Wanted is the crown of a small outrunner's rotor, which joins a steel ring with 14 magnets to the shaft and propeller, at up to 17,760 rpm and 0.24 N m. Heights count from the motor's mounting face: the ring, 31 mm outside and 28.6 mm in its bore, ends at 15.5 mm, its magnets are 21 degrees wide, 1.6 mm thick with their glue, and end at 13.5 mm, and the fixed coils below reach up to 15.1 mm. The shaft has a 5.015 mm seat above a 7.5 mm flange at 16 mm, and the propeller's hub sits on top at 19.5 mm; air must pass through, and we need 800 a year.

Everything that spins must run true round a fixed stator, so the ring's spigot and the shaft's bore come from one chucking. The bell is turned from 7075-T6, milled and anodised.

The spigot is 28.67 mm, pressed 0.07 mm into the ring. It runs on as a skirt down to 12 mm, with 14 notches 21.3 degrees wide. Each takes the top 1.5 mm of a magnet and spaces it to 0.3 degrees, without a separate jig.

The hub is 14 mm across with a 5 mm bore, 3.5 mm long. The shaft's 0.015 mm press grips it, and the propeller nut clamps it against the flange. Five spokes taper from 3.6 to 2 mm and deepen toward the hub. At 0.24 N m each carries only about 3.7 N at 13 mm radius. The fields between them are open for cooling air. The roof starts at 16 mm, 0.9 mm above the coils.

The part in CadQuery (millimetres):

```python
"""Bell."""

import cadquery as cq

STATOR_D = 25
STATOR_H = 8
STATOR_Z = 5.5
AIR_GAP = 0.2
MAGNETS = 14
MAGNET_T = 1.6
MAGNET_ARC = 21
BELL_D = 31
RING_TOP = 15.5
RING_BORE = STATOR_D + 2 * (AIR_GAP + MAGNET_T)
SPIGOT_D, SPIGOT_Z = RING_BORE + 0.07, STATOR_Z + STATOR_H  # pressed 0.07 into the flux ring
SKIRT_Z, NOTCH_PLAY = SPIGOT_Z - 1.5, 0.3  # the spigot runs on as a skirt with a notch for each magnet; play in degrees
BELL_BORE, BELL_ROOF_Z, RIM_Z, SPOKE_TIP_Z, HUB_Z, HUB_D = 26, 16, 17.5, 18.5, 19.5, 14
SPOKES, SPOKE_ROOT_W, SPOKE_TIP_W, SPOKE_R = 5, 3.6, 2, 1.4
LEAD_IN = 0.3
PROP_D = 5


def turned(profile):
    """A round piece from its half section (radius, z)."""
    return cq.Workplane("XZ").polyline(profile).close().revolve(360, (0, 0), (0, 1))


def between_spokes(outer_d, bottom, top):
    """The five fields between hub and spokes, out to a diameter."""
    taper = (SPOKE_ROOT_W - SPOKE_TIP_W) / (BELL_D - HUB_D)
    half = lambda r: SPOKE_ROOT_W / 2 - taper * (r - HUB_D / 2)
    inner, outer = HUB_D / 2 - 1, outer_d / 2 + 1
    plane = cq.Workplane("XY", origin=(0, 0, bottom))
    fields = plane.circle(outer_d / 2).circle(HUB_D / 2).extrude(top - bottom)
    spoke = (
        plane.polyline([(inner, -half(inner)), (outer, -half(outer)), (outer, half(outer)), (inner, half(inner))])
        .close()
        .extrude(top - bottom)
    )
    for i in range(SPOKES):
        fields = fields.cut(spoke.rotate((0, 0, 0), (0, 0, 1), i * 360 / SPOKES))
    return fields.edges("|Z").fillet(SPOKE_R)


notch = (
    cq.Workplane("XZ")
    .moveTo(STATOR_D / 2, SKIRT_Z)
    .rect((BELL_D - STATOR_D) / 2, SPIGOT_Z - SKIRT_Z, centered=False)
    .revolve(MAGNET_ARC + NOTCH_PLAY, (0, 0), (0, 1))
    .rotate((0, 0, 0), (0, 0, 1), -NOTCH_PLAY / 2)
)

bell = turned([
    (PROP_D / 2 + LEAD_IN, BELL_ROOF_Z), (BELL_BORE / 2, BELL_ROOF_Z), (BELL_BORE / 2, SKIRT_Z), (SPIGOT_D / 2 - LEAD_IN, SKIRT_Z),
    (SPIGOT_D / 2, SKIRT_Z + LEAD_IN), (SPIGOT_D / 2, RING_TOP), (BELL_D / 2, RING_TOP), (BELL_D / 2, SPOKE_TIP_Z - LEAD_IN),
    (BELL_D / 2 - LEAD_IN, SPOKE_TIP_Z), (HUB_D / 2 - 1, HUB_Z), (PROP_D / 2, HUB_Z), (PROP_D / 2, BELL_ROOF_Z + LEAD_IN)])
bell = bell.cut(between_spokes(BELL_D + 6, RIM_Z, HUB_Z))
bell = bell.cut(between_spokes(BELL_BORE - 0.2, BELL_ROOF_Z, RIM_Z))
for i in range(MAGNETS):
    bell = bell.cut(notch.rotate((0, 0, 0), (0, 0, 1), i * 360 / MAGNETS))

result = bell
```
